Heights are from the rim of a microscope's eyepiece tube, on which the eyepiece rests. This part guides the eyepiece in the tube (bore 23.220 to 23.253 mm, free for 26 mm) and frames the image, 10 mm below the rim, with a sharp 18 mm edge. The tube's clamp screw, with a 2.5 mm tip centred 2.5 mm below the rim, must hold it captive. Above the rim it joins a housing with a 26 mm counterbore 1.5 mm deep, then an M24.5 x 0.5 thread; it is tightened by hand to 0.4 N m and must end below 7.5 mm. Light is 18 mm across at the image, widens 0.17 mm per mm upward, and must not glare off the walls. A 20 mm reticle may later lie under the frame, held by an M21 x 0.5 ring. Build 50,000 a year, for ethanol wipes.

The fit is 23.167 to 23.200 mm after anodising, so at least 0.02 mm stays free in the tube, and 23 mm of length gives about one diameter of guidance. A groove 22.2 mm across with a 3 mm floor, starting 1 mm below the rim, takes the screw's tip.

A 25.9 mm collar centres in the counterbore and seats on its floor, which fixes the frame's distance from the lenses. The threaded spigot ends at 5.5 mm.

The frame is a ledge with its flat side down in the image plane and a 45 degree bevel toward the eye, so one edge shows. The bore above it is 20 mm, then 21 mm in the spigot, against light of 19.7 and 20.6 mm. Saw-tooth grooves 0.25 mm deep break up glare there, and the M21 x 0.5 thread does so below. The thinnest wall, under the screw groove, is 0.85 mm.

It is aluminium 6061-T6, turned from both ends and anodised black.

The part in CadQuery (millimetres):

```python
"""Barrel."""

import cadquery as cq

EDGE_BREAK = 0.1
MOUTH_D = 26  # counterbore for the barrel's collar
COLLAR_L = 1.5
THREAD_D = 24.5
PITCH = 0.5
RELIEF_W = 2 * PITCH
THREAD_CHAMFER = 0.4
BARREL_RELIEF_D = THREAD_D - 2 * THREAD_CHAMFER
TUBE_D = 23.2  # eyepiece tube of ISO 10937
BARREL_D = TUBE_D - 0.03  # h8 once anodised
BARREL_L = 23
END_CHAMFER = 0.3
COLLAR_D = MOUTH_D - 0.1
GROOVE_D = 22.2  # takes the tip of the tube's clamp screw
GROOVE_AT = 1  # from the shoulder
GROOVE_W = 3
RAMP_L = 0.8
SMALL_CHAMFER = 0.2
SPIGOT_L = 4
FIELD_D = 18  # the field stop gives the field number
IMAGE_DEPTH = 10  # DIN image plane below the shoulder
STOP_LAND = 0.2
STOP_BREAK = 0.05  # keeps a burr off the edge that is seen in focus
LOWER_THREAD_D = 21  # M21 x 0.5 below the stop, which also takes the ring of the reticle version
RETICLE_BORE = LOWER_THREAD_D - PITCH
THROAT_D = 20  # from the stop to the shoulder
SPIGOT_BORE = 21
STOP_BEVEL = (THROAT_D - FIELD_D) / 2
VEE_PITCH = 0.4  # saw-tooth grooves above the stop: the slope faces the light, the wall faces the eye
VEE_DEPTH, VEE_ROOT, VEE_MOUTH = 0.25, 0.15, 0.35
VEE_ROWS = ((SPIGOT_BORE, VEE_PITCH, 12), (THROAT_D, STOP_LAND + STOP_BEVEL - IMAGE_DEPTH, 22))  # bore, lowest wall, count
RELIEF_Z = COLLAR_L + RELIEF_W
SPIGOT_Z = COLLAR_L + SPIGOT_L
GROOVE_END_Z = -GROOVE_AT - GROOVE_W
LOWER_THREAD_Z = -IMAGE_DEPTH - RELIEF_W


def rim(*rims):
    """Picks the round edges given as (diameter, height)."""
    return lambda e: any(abs(2 * e.radius() - d) + abs(e.Center().z - z) < 1e-4 for d, z in rims)


profile = [
    (LOWER_THREAD_D / 2, -BARREL_L),
    (BARREL_D / 2, -BARREL_L),
    # clamp groove
    (BARREL_D / 2, GROOVE_END_Z - RAMP_L),
    (GROOVE_D / 2, GROOVE_END_Z),
    (GROOVE_D / 2, -GROOVE_AT),
    (BARREL_D / 2, -GROOVE_AT),
    (BARREL_D / 2, 0),
    (COLLAR_D / 2, 0),
    (COLLAR_D / 2, COLLAR_L),
    # thread relief
    (BARREL_RELIEF_D / 2, COLLAR_L),
    (BARREL_RELIEF_D / 2, RELIEF_Z),
    (THREAD_D / 2, RELIEF_Z + THREAD_CHAMFER),
    (THREAD_D / 2, SPIGOT_Z),
    (SPIGOT_BORE / 2, SPIGOT_Z),
    (SPIGOT_BORE / 2, 0),
    (THROAT_D / 2, 0),
    # field stop, flat toward the objective
    (THROAT_D / 2, -IMAGE_DEPTH + STOP_LAND + STOP_BEVEL),
    (FIELD_D / 2, -IMAGE_DEPTH + STOP_LAND),
    (FIELD_D / 2, -IMAGE_DEPTH),
    (RETICLE_BORE / 2, -IMAGE_DEPTH),
    (RETICLE_BORE / 2, LOWER_THREAD_Z),
    (LOWER_THREAD_D / 2, LOWER_THREAD_Z),
]
barrel = cq.Workplane("XZ").polyline(profile).close().revolve(360, (0, 0, 0), (0, 1, 0))

# grooves against glare
vees = (
    cq.Sketch()
    .push([(bore / 2, low + k * VEE_PITCH) for bore, low, count in VEE_ROWS for k in range(count)])
    .polygon([(0, 0), (VEE_DEPTH, 0), (VEE_DEPTH, VEE_ROOT), (0, VEE_MOUTH), (0, 0)])
)
barrel = barrel.cut(cq.Workplane("XZ").placeSketch(vees).revolve(360, (0, 0, 0), (0, 1, 0)))

result = (
    barrel
    .edges("%CIRCLE").filter(rim((FIELD_D, -IMAGE_DEPTH))).chamfer(STOP_BREAK)
    .edges("%CIRCLE").filter(rim((BARREL_D, -BARREL_L))).chamfer(END_CHAMFER)
    .edges("%CIRCLE").filter(rim((THREAD_D, SPIGOT_Z))).chamfer(THREAD_CHAMFER)
    .edges("%CIRCLE").filter(rim((BARREL_D, -GROOVE_AT), (COLLAR_D, COLLAR_L))).chamfer(SMALL_CHAMFER)
    .edges("%CIRCLE").filter(rim((SPIGOT_BORE, SPIGOT_Z))).chamfer(SMALL_CHAMFER)
    .edges("%CIRCLE").filter(rim((COLLAR_D, 0), (LOWER_THREAD_D, -BARREL_L))).chamfer(EDGE_BREAK)
)
```
